The removable plastic hood of a warehouse truck is held down at two points on its deck, and this part gives the screw at each point something to bite on. Measured from the screw's axis, the hood's edge lies 16 mm forward; 1 mm beyond it begins a fixed steel band, 3 mm thick and 59 mm long, whose underside is level with the hood's. A bulkhead crosses 68 mm forward of the axis; the band is welded to its top edge and held nowhere else. The hood is 3.5 mm thick with an 8 mm hole for an M6 x 12 screw, which has a 1.5 mm washer under its head. Someone may lean on the deck there with 300 N. The truck works indoors, and 600 are needed a year.

The support has to reach back from the steel band to a screw 17 mm beyond the band's edge. Since hood and band share one underside, a straight piece does it without a joggle: 30 x 8 flat bar in S235, sawn to 81 mm and welded under the band and to the bulkhead.

It overlaps the band by 50 mm, which leaves length for the weld, and stops 1 mm short of the bulkhead. That is room for the saw's tolerance and the deck's slight slope, and the weld at the bar's end bridges it. The other end runs 14 mm past the screw, so the hood rests on metal all round the hole.

The thread is cut straight into the bar. Of the 12 mm screw, 5 mm goes through washer and hood, and the other 7 mm engages, more than one diameter. A 300 N push at the screw gives 300 x 17 / 320 = 16 MPa at the band's edge, so 8 mm is set by the thread and not by strength.

The length is set at the bulkhead. A bar welded to the band only, and ending 6 mm short, would leave the 3 mm band to carry the push alone there. Over the bar's width that is 300 x 68 / 45 = 453 MPa, against a yield of 235, and the band would bend for good. So the bar runs up to the bulkhead and is welded to it along its underside and both sides; it bears 300 x 68 / 320 = 64 MPa there.

The model, in FreeCAD:

```python
"""Hood bracket."""

import FreeCAD as App
import Part
from FreeCAD import Vector

bracket = Part.makeBox(30, 81, 8, Vector(-15, -14, -8))  # the far end is welded to the bulkhead
bracket = bracket.cut(Part.makeCylinder(6 / 2, 8, Vector(0, 0, -8)))

result = bracket
Part.show(result)
```
